A washable polypropylene rack of 70 test tubes slides in and out of a machine like a drawer. It needs something for gloved fingers to pull.
- It joins the rack's front face, a 2.5 mm wall that leans back 0.7 degrees. The flat area free for it is 97 mm wide, from 63 to 114 mm above the rack's underside.
- Sliding takes up to 6 N. A full rack weighs 30 N, and someone may lift its front end by the handle, which is half of that: 15 N upward.
- It must not project more than 20 mm.
- Washing water must not stay in it, and it meets the same solvents as the rack: hexane, acetone, acetonitrile, alcohols, dichloromethane.
- No gaps or loose hardware that would trap residue.
- 2,000 a year, two for each machine.

Fingers hook under a ledge, so the handle is a hood: a sloping top, a back plate and two end cheeks, open below and in front. Water runs off the top, which falls 8 mm over its 14 mm reach, and nothing can pool inside.

It is moulded in PP, like the rack, so the two can be welded ultrasonically without screws or glue. The back plate offers 84 x 19 mm for that and leans 0.7 degrees to lie flat on the rack's face. The gate is on one end, where its mark can't hold the joint open. Flat PP faces would weld in patches and leave gaps that trap residue, so the plate has a ridge for the weld to melt: 0.6 mm high, with a 60 degree crest, in an unbroken loop about 1 mm inside the plate's edge. A slide in the mould must form that face, or the ridge's lower run would catch as the mould opens.

The opening is 80 mm wide between the cheeks, room for four fingers, and 12 mm deep. The top is 2.6 mm thick across its slope. Lifting with 15 N at its edge gives 15 x 12 = 180 N mm over 84 x 2.6²/6 = 95 mm³, or 2 N/mm². The back and cheeks are about 2 mm thick.

The part in build123d (millimetres):

```python
"""Rack handle. The origin is on the rack's face, at the middle of the handle's top edge, 98 mm above the rack's underside; z points up and y into the rack."""

from build123d import *

DRAFT = 0.7
HANDLE_W = 84
HANDLE_OUT = 14
HANDLE_H = 19
RIGHT = (1, 0, 0)
CUT = Mode.SUBTRACT


def prism(plane, corners, amount, taper=0, mode=Mode.ADD):
    """Extrudes an outline; a corner's third number is its radius."""
    with BuildSketch(plane) as outline:
        Polygon(*[corner[:2] for corner in corners], align=None)
        for x, y, r in [corner for corner in corners if len(corner) == 3 and corner[2]]:
            fillet(outline.vertices().sort_by_distance((x, y, 0))[0], r)
    return extrude(outline.sketch, amount, taper=taper, mode=mode)


def oblong(x0, x1, y0, y1, r=0):
    return [(x0, y0, r), (x1, y0, r), (x1, y1, r), (x0, y1, r)]


def pad(corners, z0, z1, mode=Mode.ADD, taper=DRAFT):
    """A drafted prism that narrows from z0 to z1."""
    way = 1 if z1 > z0 else -1
    return prism(Plane((0, 0, z0), RIGHT, (0, 0, way)), [(c[0], way * c[1], *c[2:]) for c in corners], abs(z1 - z0), taper, mode)


HANDLE_DROP = 8
JOINT = Rot(-90 - DRAFT, 0, 0) * Pos(0, HANDLE_H / 2)  # the middle of the welded face; z points into the rack
RIDGE = [(-0.5, -0.27), (0.5, -0.27), (0, 0.6)]  # its section, rooted in the plate; the weld melts what stands out

with BuildPart() as part:
    pad(oblong(-HANDLE_W / 2, HANDLE_W / 2, -HANDLE_OUT, 0), 0, -HANDLE_H)
    side = Plane.YZ.offset(-HANDLE_W)
    prism(side, [(1, 0), (0, 0), (-HANDLE_OUT, -HANDLE_DROP), (-HANDLE_OUT, -HANDLE_DROP - 3), (-2, -HANDLE_H), (1, -HANDLE_H)], 2 * HANDLE_W, mode=Mode.INTERSECT)
    with BuildPart(mode=CUT):
        pad(oblong(2 - HANDLE_W / 2, HANDLE_W / 2 - 2, -HANDLE_OUT - 2, -2), -HANDLE_H, 0)
        prism(side, [(0, -3), (-2 * HANDLE_OUT, -3 - 2 * HANDLE_DROP), (-2 * HANDLE_OUT, 1), (0, 1)], 2 * HANDLE_W, mode=CUT)
    x, y = HANDLE_W / 2 - 1, HANDLE_H / 2 - 1
    for way in (-1, 1):  # the ridge's four runs cross at the corners, so the loop has no gap
        prism(Plane(JOINT * Pos(-x - 0.2, way * y) * Plane.YZ.location), RIDGE, 2 * x + 0.4)
        prism(Plane(JOINT * Pos(way * x, y + 0.2) * Plane.XZ.location), RIDGE, 2 * y + 0.4)

result = part.part
```
